Two of these press on a star-shaped wheel from opposite sides and give a rotary switch its snap; 40,000 a year.

Datum: the wheel's axis. The wheel is 12.5 mm thick and made of glass-filled nylon. Its valleys are rounded to a 3.2 mm radius and lie 13.4 mm out; its crests lie 19.9 mm out. The part slides radially in a plastic guide 24.1 mm wide and 12.65 mm high that starts 17 mm from the axis and ends at a wall at 42 mm.

Two coil springs side by side, each 9.6 mm across, stand against that wall. They need 23 mm of length with the part in a valley. Each then pushes with 52 N, and with about 108 N on a crest. The wheel passes quickly, so friction costs switching speed. The guides are hard to reach once the switch is closed.

Low friction against nylon without upkeep points to acetal, moulded in one piece.

The nose is a ridge parallel to the axis with a 3.5 mm radius. This is slightly larger than the valley's 3.2 mm, so it rests on both flanks and has no play there. The ridge spans the full 12.4 mm height, to spread the 216 N at the crest.

The body is 24 mm wide and 17.3 mm long behind the nose's centre, which keeps it from tilting. On a crest its rear edge is still 1.3 mm from the wall.

Two bores of 10.3 mm hold the springs and seat them 2 mm behind the nose's centre, which gives them their 23 mm. A slot between the bores cores out the thick middle. All hollows open to the rear, so the mould needs no slides.

The model, in CadQuery:

```python
"""Follower. The centre of its nose lies at the origin; the springs enter from +z."""

import math

import cadquery as cq

DRAFT = 0.6
FOLLOWER_W, FOLLOWER_H, FOLLOWER_L, FOLLOWER_R, FOLLOWER_X, FOLLOWER_SEAT, DETENT_Y = 24, 12.4, 17.3, 3.5, 17, 2, 5.7
DETENT_WALL = 42
DETENT_SPRING = (1.4, 9.6, 8, 29, DETENT_WALL - FOLLOWER_X - FOLLOWER_SEAT)  # the star gives 2.2 Nm, the contacts need 1.6
NOSE_FILLET = 1


def top():
    """The spring side, looking into the follower."""
    return cq.Workplane("XY").workplane(offset=-FOLLOWER_L, invert=True)


def rounded(width, height, radius):
    return cq.Sketch().rect(width, height).vertices().fillet(radius)


def follower_room():
    """Bores for two springs, and the core of the nose between them."""
    bores = (
        top()
        .pushPoints([(0, -DETENT_Y), (0, DETENT_Y)])
        .circle(DETENT_SPRING[1] / 2 + 0.35)
        .extrude(FOLLOWER_L - FOLLOWER_SEAT, taper=DRAFT)
    )
    core = top().placeSketch(rounded(FOLLOWER_H - 3.4, 3.4, 0.8)).extrude(FOLLOWER_L, taper=DRAFT)
    return bores.union(core)


# Ends of the fillets between the nose and the shoulders
shoulder_y = math.sqrt((FOLLOWER_R + NOSE_FILLET) ** 2 - NOSE_FILLET**2)
nose_y = shoulder_y * FOLLOWER_R / (FOLLOWER_R + NOSE_FILLET)
nose_z = -NOSE_FILLET * FOLLOWER_R / (FOLLOWER_R + NOSE_FILLET)
half_width = (FOLLOWER_W + 1) / 2

nose = (
    cq.Workplane("YZ")
    .moveTo(-half_width, 0)
    .lineTo(-shoulder_y, 0)
    .tangentArcPoint((-nose_y, nose_z), relative=False)
    .threePointArc((0, -FOLLOWER_R), (nose_y, nose_z))
    .tangentArcPoint((shoulder_y, 0), relative=False)
    .lineTo(half_width, 0)
    .lineTo(half_width, FOLLOWER_L)
    .lineTo(-half_width, FOLLOWER_L)
    .close()
    .extrude(FOLLOWER_H, both=True)
)

follower = (
    top()
    .placeSketch(rounded(FOLLOWER_H, FOLLOWER_W, 1.5))
    .extrude(FOLLOWER_L + FOLLOWER_R + 1, taper=DRAFT)
    .intersect(nose)
    .cut(follower_room())
)

result = follower
```
